- Core of a slipping clutch that joins a bronze worm wheel to a hollow shaft.
- Datum: the first bearing's face; a 0.3 mm shim before the second starts at 29.7 mm. Their inner rings are 48.6 mm across.
- Shaft 40 mm; its key is 5 mm wide, stands 2 mm proud, and lies 4 to 20 mm from the datum.
- The wheel has a 50.04 mm bore and a web from 10 to 14 mm. Carbon rings, 68 × 50.2 × 1.5, lie on both its sides.
- Then come a 4 mm pressure plate with two 5.7 mm tabs reaching in to 23.3 mm radius, a disc spring 3 mm high when set, and an M50 × 1.5 nut 5 mm high. The spring gives 8,100 N.
- Slips at up to 58 N m, in grease.
- A proximity switch with a range of 2 mm, 39 mm from the axis and 2 to 9.5 mm from the datum, must find a home position.
- 40 a year.

One piece carries the whole clutch, so it can be built and set on the bench and then slid over the shaft.

A 4 mm flange backs the first carbon ring, its face 8.5 mm from the datum. Over about 127 degrees its rim stands out to 38 mm radius; straight flanks lead down from there to 34, which the other half keeps. The switch sees this lobe, 1 mm away, as home.

The body is 50 mm across, threaded at the far end for the nut. Two slots, 6 mm wide and 2 deep, take the pressure plate's tabs, so the second ring drives too. The ends drop to 48 mm to press on the bearings' inner rings only, at one end through the shim.

At 58 N m the key pushes with 2,900 N on about 2 × 11 mm: 130 MPa. The keyway leaves only 1.7 mm of wall at the ends. Both call for 42CrMo4. The sleeve is turned, the lobe and slots milled, and the keyway broached right through.

The model, in FreeCAD:

```python
"""Clutch sleeve. z runs along the shaft, and the first bearing's face, the datum, lies at z = 18."""

import FreeCAD as App
import Part
from FreeCAD import Vector

WHEEL_Z = (28, 40)
WEB_TOP = 32
SHAFT_D = 40
MAIN_WIDTH = 12
MAIN_Z = (6, 48)
KEY_W = 5
KEY_FLOOR = 17
SLEEVE_D, LINING_D, LINING_T, LOBE_R, TAB_W, TAB_R = 50, 68, 1.5, 38, 6, 23  # slip clutch
SHIM_T = 0.3  # sets the main bearings' preload
Y, Z = Vector(0, 1, 0), Vector(0, 0, 1)


def facing(point, way, x_dir):
    """A place at point whose z points along way."""
    return App.Placement(point, App.Rotation(x_dir, way.cross(x_dir), way, "ZXY"))


def pm(half, middle=0):
    return (middle - half, middle + half)


def block(x, y, z):
    """A box between the given limits."""
    return Part.makeBox(x[1] - x[0], y[1] - y[0], z[1] - z[0], Vector(x[0], y[0], z[0]))


def slot(place, length, width, depth):
    """A round-ended slot along the place's x, from its face down."""
    r = width / 2
    a = length / 2 - r
    outline = Part.Wire([
        Part.LineSegment(Vector(-a, -r, 0), Vector(a, -r, 0)).toShape(),
        Part.Arc(Vector(a, -r, 0), Vector(a + r, 0, 0), Vector(a, r, 0)).toShape(),
        Part.LineSegment(Vector(a, r, 0), Vector(-a, r, 0)).toShape(),
        Part.Arc(Vector(-a, r, 0), Vector(-a - r, 0, 0), Vector(-a, -r, 0)).toShape(),
    ])
    solid = Part.Face(outline).extrude(Vector(0, 0, -depth))
    return solid.transformed(place.toMatrix())


def spun(profile):
    """A profile of (radius, z), revolved about z."""
    points = [Vector(r, 0, z) for r, z in profile]
    return Part.Face(Part.makePolygon(points + points[:1])).revolve(Vector(0, 0, 0), Z, 360)


SEAT_R = SHAFT_D / 2
LINING_Z = (WHEEL_Z[0] - LINING_T, WEB_TOP)
SLEEVE_Z, SLEEVE_R = (MAIN_Z[0] + MAIN_WIDTH, MAIN_Z[1] - SHIM_T), SLEEVE_D / 2
SLEEVE = [(SEAT_R + 0.52, SLEEVE_Z[0]), (24, SLEEVE_Z[0]), (24, LINING_Z[0] - 4), (LOBE_R, LINING_Z[0] - 4), (LOBE_R, LINING_Z[0]), (SLEEVE_R, LINING_Z[0]),
          (SLEEVE_R, SLEEVE_Z[1] - 2), (24, SLEEVE_Z[1] - 1), (24, SLEEVE_Z[1]), (SEAT_R + 0.02, SLEEVE_Z[1]), (SEAT_R + 0.02, SLEEVE_Z[0] + 0.5)]
KEYWAY_TOP = KEY_FLOOR + KEY_W + 0.3

sleeve = spun(SLEEVE)

# half of the flange stays proud, as the lobe that the home switch reads
r, out, z = LINING_D / 2, LOBE_R + 1, LINING_Z[0] - 5
trim = Part.Wire([
    Part.Arc(Vector(-r, 0, z), Vector(0, -r, z), Vector(r, 0, z)).toShape(),
    *Part.makePolygon([Vector(r, 0, z), Vector(r, r, z), Vector(out, r, z), Vector(out, -out, z),
                       Vector(-out, -out, z), Vector(-out, r, z), Vector(-r, r, z), Vector(-r, 0, z)]).Edges,
])
sleeve = sleeve.cut(Part.Face(trim).extrude(Vector(0, 0, 6)))

sleeve = sleeve.cut(block((0, KEYWAY_TOP), pm(KEY_W / 2), SLEEVE_Z))
for s in (-1, 1):
    place = facing(Vector(0, s * TAB_R, SLEEVE_Z[1]), Y * -s, Z)
    sleeve = sleeve.cut(slot(place, 2 * (SLEEVE_Z[1] - WEB_TOP + 2), TAB_W, 3))

result = sleeve.removeSplitter()
Part.show(result)
```
